Grippers bolt to this part, the last link of a handling robot; gripper and load weigh up to 200 kg together. Taking the reducer's output face as datum, the output is 131.8 mm across and has six M12 threads in three pairs on a 104 mm circle, 26° apart within a pair, and a 10 mm dowel at 50 mm radius, 38° anticlockwise from the middle of a pair, seen from the gripper. Behind the datum stands the reducer's fixed case: its nose, 154 mm across, comes within 12 mm of the datum, a ring of screw heads, 188 mm across, within 32 mm, and its flange, 190 mm across, within 40 mm. The wrist's face lies 48 mm behind. The outer face must follow ISO 9409-1-125-6-M10, with a 160 mm h8 spigot and an 80 mm H7 recess. Twist peaks at 1,030 N m. A zero mark, 20 × 30 mm with two M3 18 mm apart, sits on the rim, and an M6 button screw in the spigot's side. The robot works indoors, and 300 flanges are needed yearly.

Two screw patterns have to share one disc. The output can be clocked freely, so I turn its pairs to lie between the gripper's M10 holes. That leaves 4.9 mm of steel between a 20 mm counterbore and the nearest M10. The counterbores are 14 mm deep, so the M12 heads lie 2 mm below the tool face, with 18 mm of steel under them. At 55 kN a screw, friction holds 6 × 55 × 0.15 × 52 = 2,570 N m, two and a half times the peak.

The face stands 32 mm ahead of the output. Behind it a skirt of 216 mm, bored to 193, reaches back over the case's screw heads with 2.5 mm to spare all round and ends 10 mm short of the wrist.

All the fits are round and concentric, so it is turned from C45, then drilled. One flat is milled on the rim for the zero mark, and one on the spigot round an M6 side thread. That second flat is 4 mm deep, so the button screw's 3.3 mm head lies 0.7 mm below the spigot's surface. On a flat only 1 mm deep it would stand 2.3 mm proud and foul a gripper that reaches over the spigot. It is blackened except on its two joint faces, which stay bare.

The part in CadQuery (millimetres):

```python
"""Tool flange. Z points to the gripper; the reducer's output face, the brief's datum, lies at z = 268 and the tool face at z = 300."""

import math
import cadquery as cq

WRIST_LENGTH = 300
EDGE_BREAK = 0.4  # on cut edges that a hand meets
PITCH = {3: 0.5, 6: 1, 10: 1.5}
CLEAR = {12: 13.5}
SMALL_DOWEL = (10, 20)


def polar(r, angle):
    return r * math.cos(math.radians(angle)), r * math.sin(math.radians(angle))


def clusters(r, middles, offsets):
    return [polar(r, middle + offset) for middle in middles for offset in offsets]


def tapped(points, m, depth):
    pitch = PITCH[m]
    return points.cboreHole(m - pitch, m, depth, depth + 3 * pitch)


CLUSTERS = (30, 150, 270)  # the middles of the output's three pairs of threads, in degrees
TOOL_CARRIER_TURN = -30  # it puts the carrier's screws between the tool's
TOOL_SCREWS = clusters(52, CLUSTERS, (TOOL_CARRIER_TURN - 13, TOOL_CARRIER_TURN + 13))
TOOL_DOWEL = polar(50, CLUSTERS[0] + 38 + TOOL_CARRIER_TURN)
MARK_SCREWS = [(-9, 0), (9, 0)]
TOOL_SEAT = 204
TOOL_OUTPUT = TOOL_SEAT + 64

TOOL_SKIRT, TOOL_STEP, TOOL_SKIRT_D, TOOL_FACE_D, TOOL_SCREW_SEAT = 230, 275, 216, 160, 286
TOOL_BORE = (34, WRIST_LENGTH - 10)  # its diameter, and where it ends in the recess
TOOL_PORT = (TOOL_FACE_D / 2 - 4, 0, 289)  # so deep that the button screw's head, 3.3 high, stays inside the spigot
TOOL_MARK = (0, -(TOOL_SKIRT_D / 2 - 2), 241)

# its face is ISO 9409-1-125-6-M10, with spigot 160 h8 and recess 80 H7
outside = [
    (TOOL_SKIRT_D / 2 - 1, TOOL_SKIRT),
    (TOOL_SKIRT_D / 2, TOOL_SKIRT + 1),
    (TOOL_SKIRT_D / 2, TOOL_STEP - EDGE_BREAK),
    (TOOL_SKIRT_D / 2 - EDGE_BREAK, TOOL_STEP),
    (TOOL_FACE_D / 2, TOOL_STEP),
    (TOOL_FACE_D / 2, WRIST_LENGTH - 1),
    (TOOL_FACE_D / 2 - 1, WRIST_LENGTH),
]
inside = [
    (193 / 2 + 1, TOOL_SKIRT),
    (193 / 2, TOOL_SKIRT + 1),
    (193 / 2, 239),
    (160 / 2, 239),
    (160 / 2, TOOL_OUTPUT - 6),
    (132 / 2, TOOL_OUTPUT - 6),
    (132 / 2, TOOL_OUTPUT),
    (TOOL_BORE[0] / 2, TOOL_OUTPUT),
    (TOOL_BORE[0] / 2, TOOL_BORE[1] - EDGE_BREAK),
    (TOOL_BORE[0] / 2 + EDGE_BREAK, TOOL_BORE[1]),
    (80 / 2, TOOL_BORE[1]),
    (80 / 2, WRIST_LENGTH - 1),
    (80 / 2 + 1, WRIST_LENGTH),
]
flange = (
    cq.Workplane("XZ")
    .polyline(outside + inside[::-1])
    .close()
    .revolve(360, (0, 0, 0), (0, 1, 0))
)

tool_face = cq.Workplane("XY", origin=(0, 0, WRIST_LENGTH))

# carrier screws and their heads
flange = (
    flange.copyWorkplane(tool_face)
    .pushPoints(TOOL_SCREWS)
    .cboreHole(CLEAR[12], 20, WRIST_LENGTH - TOOL_SCREW_SEAT, WRIST_LENGTH - TOOL_OUTPUT + 1)
)

# carrier dowel, from below
flange = flange.cut(
    cq.Workplane("XY", origin=(0, 0, TOOL_OUTPUT))
    .pushPoints([TOOL_DOWEL])
    .circle(SMALL_DOWEL[0] / 2)
    .extrude(SMALL_DOWEL[1] / 2 + 2)
)

# tool screws and tool dowel
flange = tapped(flange.copyWorkplane(tool_face).polarArray(62.5, 30, 360, 6), 10, 16)
flange = flange.copyWorkplane(tool_face).pushPoints([(-62.5, 0)]).hole(10, 12)

# flats for the port and the zero mark
flange = flange.cut(
    cq.Workplane("YZ", origin=TOOL_PORT).center(0, 2).rect(60, 20).extrude(5)
)
flange = flange.cut(
    cq.Workplane("XZ", origin=TOOL_MARK).rect(60, 24).extrude(5)
)

# side screw and zero mark
flange = tapped(
    flange.copyWorkplane(cq.Workplane("YZ", origin=TOOL_PORT)).pushPoints([(0, 0)]), 6, 12
)
flange = tapped(
    flange.copyWorkplane(cq.Workplane("XZ", origin=TOOL_MARK)).pushPoints(MARK_SCREWS), 3, 5
)

result = flange
```
